Between the scale and the window of a dial gauge, a ring must clamp the dial, set the window's height and make the scale turn with the bezel. Heights count from the dial's front face. The bezel's bore is 54.2 mm; the scale's marks end at 24.5 mm radius and must stay in view; the hand's hub stands 1.7 mm high; and a 1.4 mm window on top of the ring must end below 3.5 mm. At 25.8 mm radius the dial has a notch 2.2 mm wide, and behind it the bezel's flange, which begins at 25.3 mm radius, has a pocket 2.1 mm wide and 1.2 mm deep radially, open toward the centre, with its floor 1.2 mm behind the dial's face. The scale may slip by no more than a tenth of a division, 0.36°. It is an indoor instrument, made 8,000 times a year.

A visible ring with a keyed peg is a moulding, here in light grey ABS, parted above its lead-in.

It is 2.0 mm high. That puts the window 0.3 mm above the hub and its front at 3.4 mm, just under the limit. The outside is 54.3 mm, 0.1 mm tight in the bezel, with a 0.3 mm chamfer to start it. The inside opens from 49 mm at the dial, exactly where the marks end, to 52 mm under the window, so the scale can be read at a slant.

Moulded fits vary, and a loose ring would let the scale creep. A peg, 2 mm wide, 1 mm thick and 1.1 mm long, therefore passes the notch into the pocket. The dial is glued to the ring, so only the peg's 0.1 mm of play in the pocket counts: at 25.8 mm radius that is 0.22°, inside the 0.36° allowed.

A flat on the rim takes the gate. It stays 0.55 mm clear of the bore, so a trimmed stub cannot spoil the fit.

The model, in FreeCAD:

```python
"""Dial ring. Carries the outer dial, and is pressed down with it onto the bezel's flange; its peg turns both with the bezel."""

import FreeCAD as App
import Part
from FreeCAD import Vector

PLASTIC_PRESS = 0.1
DIAL_T = 0.5
OUTER_DIAL_Z = 18.5
OUTER_SCALE = (24.5, 100, 2.3, 3.4)
CRYSTAL_SEAT = 54.2
CRYSTAL_Z = 21
CRYSTAL_EDGE = 0.3
DIAL_RING_MOUTH = 52
GATE_ROOM = 0.55  # between the bezel and the flat on the ring's rim, for the vestige of the gate
GATE_FLAT = CRYSTAL_SEAT / 2 - GATE_ROOM
KEY_R = 25.8
KEY_T = 1
KEY_W = 2
KEY_H = 1.1
KEY_LEAD = 0.25

height, d = CRYSTAL_Z - OUTER_DIAL_Z - DIAL_T, CRYSTAL_SEAT + PLASTIC_PRESS
profile = Part.makePolygon([
    Vector(OUTER_SCALE[0], 0, 0),
    Vector(d / 2 - CRYSTAL_EDGE, 0, 0),
    Vector(d / 2, 0, CRYSTAL_EDGE),
    Vector(d / 2, 0, height),
    Vector(DIAL_RING_MOUTH / 2, 0, height),
    Vector(OUTER_SCALE[0], 0, 0),
])
ring = Part.Face(profile).revolve(Vector(0, 0, 0), Vector(0, 0, 1), 360)
gate = Part.makeBox(d, 2 * d, 2 * d, Vector(GATE_FLAT, -d, -d))

x = KEY_R - KEY_T / 2
profile = Part.makePolygon([
    Vector(x, -KEY_W / 2, 0),
    Vector(x, -KEY_W / 2, -KEY_H + KEY_LEAD),
    Vector(x, -KEY_W / 2 + KEY_LEAD, -KEY_H),
    Vector(x, KEY_W / 2 - KEY_LEAD, -KEY_H),
    Vector(x, KEY_W / 2, -KEY_H + KEY_LEAD),
    Vector(x, KEY_W / 2, 0),
    Vector(x, -KEY_W / 2, 0),
])
key = Part.Face(profile).extrude(Vector(KEY_T, 0, 0))

result = ring.cut(gate).fuse(key)
Part.show(result)
```
